The user tightens a small three-jaw chuck with a T-shaped key. Design its stem, which joins the cross bar to the chuck's socket.

- Socket: 8 mm square with 0.8 mm corner radii, 8.5 mm deep, its mouth flared to 13 mm. It faces outward from the chuck's side, 39.5 mm from the chuck's axis.
- Cross bar: 8.04 mm in diameter and 130 mm long, held at its middle, square to the stem. It must not work loose.
- Torque: 20 N m.
- With the chuck facing up, the socket is 81.5 mm above the machine's table. The bar then swings down past the rotary table's base, which is 40 mm high and reaches 85 mm from the chuck's axis. The bar must pass outside it, except beside the table's crank.
- The key is put in and taken out many times a day, among chips and coolant.
- 1,500 a year, one with each chuck.

The bar's swing sets the length. Its ends come down to 16.5 mm above the machine's table, lower than the base's top, so the bar has to pass outside the base. The stem is 82 mm long with the bar 10 mm from its end. With the tip at the bottom of the socket, the bar is about 103 mm from the chuck's axis, and its side clears the base by some 14 mm.

The tip is 7.85 mm square, 0.15 mm loose in the socket. Full corners would measure 11.1 mm across and foul the socket's radii, so they are turned down to 10 mm. At 20 N m the square sees 20,000 / (0.208 x 7.85³) = 200 MPa in torsion. A 2 mm radius eases its root, and the 15 mm tip keeps that radius outside the socket.

The grip is 16 mm thick, which leaves 4 mm of steel on each side of the 8 mm cross hole. The hole is reamed for a press fit.

C45 is turned, and the square is milled and hardened against wear. The grip stays tough for the pressed bar.

The model, in OpenSCAD:

```openscad
// Key shank.

$fn = 96;

EDGE = 0.5;
BIG_EDGE = 1;
SQUARE = 8;
KEY_D = 16;
KEY_GRIP = 40;
KEY_NECK_D = 13;
KEY_NECK_END = 67;
KEY_L = 82;
KEY_SQUARE = SQUARE - 0.15;
KEY_TIP_D = 10;
KEY_LEAD = 1.3;
KEY_ROOT_R = 2;
BAR_D = 8;
BAR_AT = 10;
BAR_MOUTH = 13;

eps = 0.01;

module shank() {
    rotate_extrude()
        polygon([
            [0, 0],
            [KEY_D / 2 - BIG_EDGE, 0],
            [KEY_D / 2, BIG_EDGE],
            [KEY_D / 2, KEY_GRIP],
            [KEY_NECK_D / 2, KEY_GRIP + (KEY_D - KEY_NECK_D) / 2],
            [KEY_NECK_D / 2, KEY_NECK_END - EDGE],
            [KEY_NECK_D / 2 - EDGE, KEY_NECK_END],
            [KEY_TIP_D / 2, KEY_NECK_END],
            [KEY_TIP_D / 2, KEY_L - KEY_LEAD],
            [KEY_TIP_D / 2 - KEY_LEAD, KEY_L],
            [0, KEY_L]
        ]);
}

// Cutter for one flat of the square, with its root radius.
// The arc ends just outside the tip, clear of the shoulder.
module flat() {
    top = KEY_L - KEY_NECK_END + 1;
    root = [for (a = [180 : 2.5 : 250])
        KEY_ROOT_R * [1 + cos(a), 1 + sin(a)]];
    rotate([90, 0, 0])
        linear_extrude(KEY_D, center = true)
            polygon(concat(root, [[root[len(root) - 1][0], top], [0, top]]));
}

// Cross hole for the bar, countersunk at both mouths.
module bar_hole() {
    end = KEY_D / 2;
    sink = (BAR_MOUTH - BAR_D) / 2;
    rotate([0, 90, 0])
        rotate_extrude()
            polygon([
                [0, -end - eps],
                [BAR_MOUTH / 2 + eps, -end - eps],
                [BAR_D / 2, -end + sink],
                [BAR_D / 2, end - sink],
                [BAR_MOUTH / 2 + eps, end + eps],
                [0, end + eps]
            ]);
}

difference() {
    shank();
    for (a = [0 : 90 : 270])
        rotate(a)
            translate([KEY_SQUARE / 2, 0, KEY_NECK_END])
                flat();
    translate([0, 0, BAR_AT])
        bar_hole();
}
```
